A toy drone's battery mustn't rattle lengthways in its bay. It is a soft pouch of 20 x 7.5 mm in section and 40 mm long, and lies on the bay's floor. The bay measures 41.1 mm from a fixed bulkhead to the closed door. The bulkhead is 23.3 mm wide and 8.3 mm high above the floor.

Something has to fill that gap, stay in place while batteries are swapped, and cushion the pouch's front end. In a crash stop of 100 g the 11.5 g battery pushes on it with 11 N. One for each aircraft, 100,000 a year.

The gap is 41.1 - 40 = 1.1 mm. A foam pad 1.5 mm thick fills it with 0.4 mm of squeeze, enough to stop the rattle and to take up small differences in pouch length.

I choose self-adhesive EVA foam, die cut from sheet. It sticks to the bulkhead, so it stays behind when the battery comes out. A moulded spring would need a mould of its own and would press on the pouch at a few points.

The pad is 18 x 6.5 mm, slightly smaller than the pouch's end, so none of it stands out beside the pouch. In the crash case 11 N spreads over up to 116 mm², or about 0.1 MPa. The corners have a 1 mm radius, so they don't lift as a sharp corner would.

The model, in CadQuery:

```python
"""Cell pad."""

import cadquery as cq

CELL_PAD = (18, 6.5, 1.5)
PAD_CORNER = 1


def foam_pad(width, length, thickness):
    return (
        cq.Workplane("XY")
        .rect(width, length)
        .extrude(thickness)
        .edges("|Z")
        .fillet(PAD_CORNER)
    )


result = foam_pad(*CELL_PAD)
```
